This is one half of a 400 mm wide forced-air heat sink. Datum: module plane z = 0, seam x = 0, mid-length y = 0; air flows along y.

- Twin: the same part turned end for end, friction stir welded at x = 0. The tool presses 20 kN under a 28 mm shoulder and welds 15 mm deep; 1 mm is then faced off. A 6 mm air channel finally straddles the seam.
- Duct: closes at x = 200 and z = 83. Length is 280 mm at most.
- Three 122 × 62 mm modules, at x = 100, y = 0 and ±75: four M5 each, 110 mm (x) by 50 mm (y), entering 10 mm at most.
- Frame M6 at x = 188, y = ±112.5; earth M6 at x = 188, y = ±37.5. Both enter 9.4 mm at most.
- Heat: 750 W into 200 m³/h, with seats at most 50 K above the inlet.
- Dusty air must not pass through.
- Quantity: 4,000 a year.

With 750 W and only 50 K to spend, surface comes first. Extruded aluminium 6063-T6 gives fins and base in one metal, and 4,000 a year pays for a special die.

The finished half has 36 fins at 5.3 mm pitch, 69 mm high; all but the innermost taper from 1.6 to 1.4 mm. The mean gap is 3.8 mm, a height-to-gap ratio of 18, so roots and tips get 0.4 mm radii to help the die. A 4 mm outer wall guards the fins and meets the duct.

The base is 14 mm, all that a 15 mm weld leaves after facing. At the seam the section starts with a wall 4.7 to 4.8 mm thick, to carry the tool's thrust. Slitting 3 mm from it after welding makes half of the shared channel and leaves a fin of 1.7 to 1.8 mm.

Holes are blind, 13 mm deep, leaving 1 mm of metal against the dusty air. Full thread is 10 mm for M5 and 9.5 mm for M6, enough for the screws' reach. Length is 250 mm, which puts the frame holes 12.5 mm from the ends.

CAD program (CadQuery, mm):

```python
"""Finned half."""

import cadquery as cq

WIDTH = 400
LENGTH = 250  # along the air flow
HEIGHT = 83
BASE = 14
WALL = 4
HALF = WIDTH / 2
FINS = 36  # on each half
FIN_PITCH = 5.3
FIRST_FIN = 4  # from the seam to the fin's middle
FIN_TIP = 1.4
FIN_ROOT = 1.6
MIDDLE_CHANNEL = 6  # slit out of the two seam walls after welding; one fin is left of each
CORNER_R = 0.4  # the die's least radius at roots and tips
MODULE_SCREW = 5
MODULE_HOLES = (110, 50)
SEATS = 3  # one three-phase bridge on each half, clear of the weld
SEAT_PITCH = 75
FRAME_SCREW = 6
FRAME_INSET = 12
THREAD_PITCH = {MODULE_SCREW: 0.8, FRAME_SCREW: 1}  # ISO 261 coarse
THREAD_DEPTH = {MODULE_SCREW: 10, FRAME_SCREW: 9.5}  # full thread, 1.5 d at least
DRILL_DEPTH = 13  # blind and flat-bottomed, to keep the cooling air from the electronics
CHAMFER = 0.25  # at the threads' mouths; the same break round the mounting face is cut but undrawn
SEAT_CENTRES = [(HALF / 2, (i - (SEATS - 1) / 2) * SEAT_PITCH) for i in range(SEATS)]
HOLES = {
    MODULE_SCREW: [(x + i * MODULE_HOLES[0] / 2, y + j * MODULE_HOLES[1] / 2)
                   for i in (-1, 1) for x, y in SEAT_CENTRES for j in (-1, 1)],
    FRAME_SCREW: [(HALF - FRAME_INSET, (i - SEATS / 2) * SEAT_PITCH) for i in range(SEATS + 1)],
}


def profile():
    """The extruded section, with the seam at x = 0 and the mounting face at y = 0."""
    points = [(0, 0), (HALF, 0), (HALF, HEIGHT), (HALF - WALL, HEIGHT), (HALF - WALL, BASE)]
    for i in range(FINS - 1, 0, -1):
        x = FIRST_FIN + i * FIN_PITCH
        points += [(x + FIN_ROOT / 2, BASE), (x + FIN_TIP / 2, HEIGHT),
                   (x - FIN_TIP / 2, HEIGHT), (x - FIN_ROOT / 2, BASE)]
    # seam wall: takes the stir tool's thrust to the table
    points += [(FIRST_FIN + FIN_ROOT / 2, BASE), (FIRST_FIN + FIN_TIP / 2, HEIGHT),
               (0, HEIGHT), (0, 0)]
    return cq.Sketch().polygon(points).vertices("not (<X or <Y)").fillet(CORNER_R).reset()


channel = (
    cq.Workplane("XY")
    .box(MIDDLE_CHANNEL, LENGTH, HEIGHT, centered=(True, True, False))
    .edges("|Y").fillet(CORNER_R)
    .translate((0, 0, BASE))
)

half = cq.Workplane("XZ").placeSketch(profile()).extrude(LENGTH / 2, both=True).cut(channel)

for screw, places in HOLES.items():
    half = (
        half.faces("<Z").workplane(origin=(0, 0, 0))
        .pushPoints(places)
        .hole(screw - THREAD_PITCH[screw], DRILL_DEPTH)
        .faces("<Z").workplane(origin=(0, 0, 0))
        .pushPoints(places)
        .cskHole(screw, screw + 2 * CHAMFER, 90, THREAD_DEPTH[screw])
    )

result = half
```
